- Joins two tubes of a drone's arm end to end on one axis: a larger one, 20 mm outside and 18 mm inside, and a smaller one, 12 mm outside.
- Datum: the outer end of the larger tube. The smaller tube enters 20 mm.
- A 3 mm cross pin goes through all three pieces, 12 mm inside the larger tube.
- A rotor 90 mm beyond the datum pulls up with 30 N, so the joint takes 2.7 N m.
- A fairing with 20.4 mm collars, slotted for the ends of the 24 mm long pin, slides over the joint from the rotor's end after assembly.
- It must not slip further into the larger tube while the joint is made up.
- Outdoor use, with vibration.
- 180 a year.

The bush fills the gap between an 18 mm bore and a 12 mm tube. It is turned from 6061-T6 bar in one chucking, so that outside and bore share an axis, and then cross-drilled in a jig.

Its outside is 17.8 mm and its bore 12.2 mm, which leaves 0.1 mm all round for adhesive on both faces. The 20 mm length supports the whole of the smaller tube's entry. Taking the bending as a couple over two thirds of that length gives about 200 N at each end.

A collar 2 mm long stops the bush at the tube's end and sets the pin hole 12 mm inside. The collar is 19.5 mm across, less than the tube, so the fairing slides over it. A 0.5 mm chamfer leads the other end in. The 3 mm pin hole keeps the joint located if the adhesive lets go.

The part in build123d (millimetres):

```python
"""Stem bush."""

from build123d import *

SPAR_D = 20
SPAR_WALL = 1
SPAR_TO = 350
KEY_X = 338
KEY_PIN = (3, 24)
BUSH_L, BUSH_COLLAR, BUSH_COLLAR_D = 20, 2, 19.5
STEM_D = 12
BASE = (Align.CENTER, Align.CENTER, Align.MIN)
TOP = (Align.CENTER, Align.CENTER, Align.MAX)
BUSH_D, BUSH_BORE = SPAR_D - 2 * SPAR_WALL - 0.2, STEM_D + 0.2  # glue lines

with BuildPart() as bush:
    Cylinder(BUSH_D / 2, BUSH_L, align=BASE)
    chamfer(bush.edges().group_by(Axis.Z)[-1], 0.5)
    Cylinder(BUSH_COLLAR_D / 2, BUSH_COLLAR, align=TOP)
    Cylinder(BUSH_BORE / 2, 3 * BUSH_L, mode=Mode.SUBTRACT)
    with Locations(Location((0, 0, SPAR_TO - KEY_X), (0, 90, 0))):
        Cylinder(KEY_PIN[0] / 2, 2 * BUSH_D, mode=Mode.SUBTRACT)

result = bush.part
```
